The rear deck of a rescue robot has a spare opening that stays shut in normal use. It needs a cover that can be taken off from outside. Datum: the opening's centre.

- Opening: 32 × 24 mm with 5 mm corner radii, in 3 mm painted aluminium sheet.
- Four M3 threads in the deck at ±22 mm along the opening's long side and ±16 mm across it.
- A neighbouring plate begins 28 mm from the centre, across the opening.
- Dust and spray outside; the joint gets sealant.
- Hands and rubble may knock it.
- 20 a year.

The cover needs a flat land for sealant all round the opening, and nothing more. I cut a plain 52 × 42 mm plate from 2 mm 5052 by laser.

It overlaps the opening by 10 mm at the ends and 9 mm at the sides. Between each screw hole and the opening's rounded corner, 7.5 mm of land remains, enough for a bead of sealant. The neighbouring plate stays 7 mm away.

Over so small a hole, 2 mm sheet is stiff enough to press the sealant evenly with four screws. Clearance holes of 3.4 mm take up the spread of the deck's threads. Corners of 2 mm radius and tumbled edges are safe for hands, and black anodising protects the surface.

The part in build123d (millimetres):

```python
"""Port plate."""

from build123d import *

CLEAR = {3: 3.4, 4: 4.5, 5: 5.5, 6: 6.6}
PLATE_T = 2  # black plates on side and deck
PORT_PLATE = (52, 42)
PORT_SCREWS = (44, 32)


def corners(length, width, x=0.0, y=0.0):
    return [(x + i * length / 2, y + j * width / 2) for i in (-1, 1) for j in (-1, 1)]


size = PORT_PLATE
screws = PORT_SCREWS
bore = 0.0

with BuildPart() as plate:
    with BuildSketch():
        RectangleRounded(*size, 2)
        with Locations(corners(*screws)):
            Circle(CLEAR[3] / 2, mode=Mode.SUBTRACT)
        if bore:
            Circle(bore / 2, mode=Mode.SUBTRACT)
    extrude(amount=PLATE_T)

result = plate.part
```
